At the left end of a wooden automaton's upper shaft sits a lobed wheel that only has to look lively as it turns, at about 38 rpm and in either direction. The shaft is 6 mm across with a flat 0.9 mm deep and, over the flat's length, a straight knurl 0.1 mm high, and the wheel shares the first 6 mm of that flat with a 3 mm collar on its right; its left face starts level with the shaft's step, 0.4 mm from the end wall. Measured from the shaft's axis, the ceiling is 24 mm above and the front frame 24 mm ahead; the maker needs 3,000 a year, held without glue or metal.

Nothing rides on this cam, so its outline is free and only its grip on the shaft matters. I laser-cut it from 3 mm plywood, which fills the half of the flat that the collar leaves.

The outline is one smooth closed curve. A single large lobe reaches about 16 mm, and a row of small ripples, between about 9.5 and 11 mm, leads up to it. The large lobe makes the rotation easy to see, and it still leaves about 8 mm to the ceiling and the front frame. The smallest radius is about 8 mm, which leaves about 5 mm of wood round the bore.

The bore is D-shaped and 0.1 mm smaller than the shaft, whose knurl still bites into the plywood where the laser cuts a little wide. It presses on by hand, can't slip round, and needs no glue.

CAD program (CadQuery, mm):

```python
"""End cam."""

import math
import cadquery as cq

T = 3
GRIP = 0.1  # the pressed bore is this much smaller than its shaft
FLAT = 0.9  # depth of the driving flats


def polar(r, degrees, about=(0, 0)):
    return about[0] + r * math.cos(math.radians(degrees)), about[1] + r * math.sin(math.radians(degrees))


SHAFT_D = 6
END_CAM = ((10, 8), (55, 8.5), (90, 10), (108, 9.5), (125, 10.5), (140, 10), (153, 11), (168, 10.2), (182, 11.2), (196, 10.8), (208, 12.5),
           (217, 13), (228, 15), (241, 15.8), (255, 13.5), (268, 10), (290, 8), (330, 8))


def keyed_bore(d, thickness):
    """A D-shaped hole that is pressed onto a shaft's flat."""
    r = (d - GRIP) / 2
    chord = math.sqrt(r**2 - (r - FLAT) ** 2)
    return (
        cq.Workplane("XY")
        .moveTo(chord, FLAT - r)
        .threePointArc((0, r), (-chord, FLAT - r))
        .close()
        .extrude(thickness)
    )


def lobed_disc(table, thickness):
    points = [polar(r, angle) for angle, r in table]
    return cq.Workplane("XY").spline(points, periodic=True, makeWire=True).extrude(thickness)


table = END_CAM
shaft_d = SHAFT_D
thickness = T

plate = lobed_disc(table, thickness).cut(keyed_bore(shaft_d, thickness))

result = plate
```
